On the front of an oven's case, a post carries the ball-headed pin that the door's hook pulls on. The post screws into an M10 hole in a 10 mm plate behind the case's 2 mm sheet, and a nut 5 mm high locks it from the front. With the case's front face as datum, the ball's centre stands 28 mm in front and 13.5 mm above the screw's axis. The pin has a 6 mm knurled shank, 12 mm long, and a shoulder 6.5 mm below the ball's centre. The hook pulls forward with 153 N. A fitter must be able to set the ball up to 6 mm further in or 3 mm further out.

A threaded tail gives the adjustment: each whole turn moves the ball by 1.5 mm and leaves the pin upright. Four turns in and two out cover the range.

The post is turned from 14 mm square bar of 304 stainless. The square serves as spanner grip and gives the pin's shoulder a flat seat 7 mm above the axis. Its back stands 12 mm off the case, so the 5 mm nut still fits after four turns in. The tail is 26 mm long and keeps about 8 mm of full thread in the plate after two turns out.

The pin's reamed 6 mm hole lies 16 mm from the shoulder, with 4 mm of metal on each side. The pull bends the thread's 7.75 mm root with 153 x 13.5/45.7, or 45 MPa.

The model, in CadQuery:

```python
"""Catch post.

The origin lies on the screw's axis at the back of the square, 12 mm in front of the case; z points forward, y up.
CASE_Y, HOOK_Y, POST_Y and BALL_Y are depths behind the face of the shut door.
"""

import cadquery as cq

CASE_Y = 60
HOOK_Y = 36
BALL_D = 8
BALL_SHANK = 6
POST = 14
POST_L = 23
POST_TAIL = 26
POST_Y = CASE_Y - 12
BALL_Y = HOOK_Y - BALL_D / 2


def turned(*points):
    """The solid inside an outline of (diameter, z) points that begins and ends on the axis."""
    outline = [(0, points[0][1]), *[(d / 2, z) for d, z in points], (0, points[-1][1])]
    return cq.Workplane("XZ").polyline(outline).close().revolve(360, (0, 0), (0, 1))


def thread(d, pitch, tip, shoulder):
    """Outline of a male thread from its chamfered tip, through its relief, to the shoulder."""
    way, root, relief = (1 if shoulder > tip else -1), d - 1.5 * pitch, max(1.5, round(3 * pitch) / 2)
    return [(root, tip), (d, tip + way * 0.75 * pitch), (d, shoulder - way * relief), (root, shoulder - way * relief), (root, shoulder)]


cross_hole = (
    cq.Workplane("XZ", origin=(0, 0, POST_Y - BALL_Y))
    .circle(BALL_SHANK / 2)
    .extrude(POST, both=True)
)

post = (
    cq.Workplane("XY")
    .rect(POST, POST)
    .extrude(POST_L)
    .edges("|Z")
    .fillet(0.5)
    .union(turned(*thread(10, 1.5, -POST_TAIL, 0)))
    .cut(cross_hole)
)

result = post
```
